At each tube end of a flying vehicle a piece must join three things: the tube, a lift motor above or below it, and a bracket for the track frame on the opposite face. Take the motor's axis as datum. The 30 mm tube lies square to it and ends 41 mm away; clamp rings 8 mm wide grip it at 47 and 85 mm, with M3 screws 20 mm either side of the tube's axis, and a brace uses two more M3 screws at 66 mm. Motor and bracket share four M4 screws on a 25 mm circle, and the motor's shaft end needs a 12 mm hole. The motor is 69 mm across. Thrust reaches 64 N, and a hard landing puts 200 N along the motor's axis. Sixteen are needed a year, for outdoor use.

All the screws run parallel, so a flat plate in the tube's middle plane does the job. It can be laser cut, with the small holes drilled and tapped afterwards.

A fork 30.4 mm wide takes the tube between two tines, each 9.8 mm wide. The landing load is the worst case. At the first clamp's screws, 47 mm from the load, a 3 mm thread leaves 6.8 mm of each tine. With 6 mm plate the stress is 200 × 47 / (2 × 6.8 × 6² / 6) = 115 MPa. I use 7075-T6, which leaves a wide margin for the notch effect of the threads. The plate also gives each M3 screw two diameters of thread.

Round the motor the plate is a 66 mm disc, just inside the motor's outline. Radii of 10 mm blend it into the tines, and the fork's inner corners have 5 mm radii. It is anodised.

The model, in OpenSCAD:

```openscad
// Motor plate. The motor's axis is z; the fork points to -x and takes the tube between its tines.

$fn = 96;

GAUGE = 395;  // middle of the vehicle to the middle of a track, and to the rotor axes
TUBE_D = 30;
CLEAR_M4 = 4.5;  // clearance hole, ISO 273 medium
CLAMP_X = [310, 348];
CLAMP_W = 8;
CLAMP_L = 48;
CLAMP_BOLT = 20;
PLATE_T = 6;
PLATE_R = 33;
FORK_W = TUBE_D + 0.4;
FORK_ROOT = 359;
MOTOR_PCD = 25;
MOTOR_RELIEF = 12;
BRACE_X = (CLAMP_X[0] + CLAMP_X[1]) / 2;
BOTH = [-1, 1];
eps = 0.1;

reach = GAUGE - CLAMP_X[0] + CLAMP_W / 2 + 1;

module hole(d) {
    cylinder(d = d, h = PLATE_T + 2 * eps, center = true);
}

// disc and fork blank, with fillets where they meet
module blank() {
    offset(r = -10) offset(delta = 10) {
        circle(PLATE_R);
        translate([-reach, -(CLAMP_L + 2) / 2]) square([reach, CLAMP_L + 2]);
    }
}

module fork_slot() {
    translate([FORK_ROOT - GAUGE - reach, -FORK_W / 2])
        offset(r = 5) offset(delta = -5)
            square([reach, FORK_W]);
}

module outline() {
    // rounded tips of the tines
    offset(r = 2) offset(delta = -2)
        difference() {
            blank();
            fork_slot();
        }
}

difference() {
    linear_extrude(height = PLATE_T, center = true) outline();

    hole(MOTOR_RELIEF);

    for (k = [0:3])
        rotate([0, 0, 45 + 90 * k]) translate([MOTOR_PCD / 2, 0, 0]) hole(CLEAR_M4);

    // M3 for the caps and the leg brace
    for (x = [CLAMP_X[0], CLAMP_X[1], BRACE_X], side = BOTH)
        translate([x - GAUGE, side * CLAMP_BOLT, 0]) hole(3);
}
```
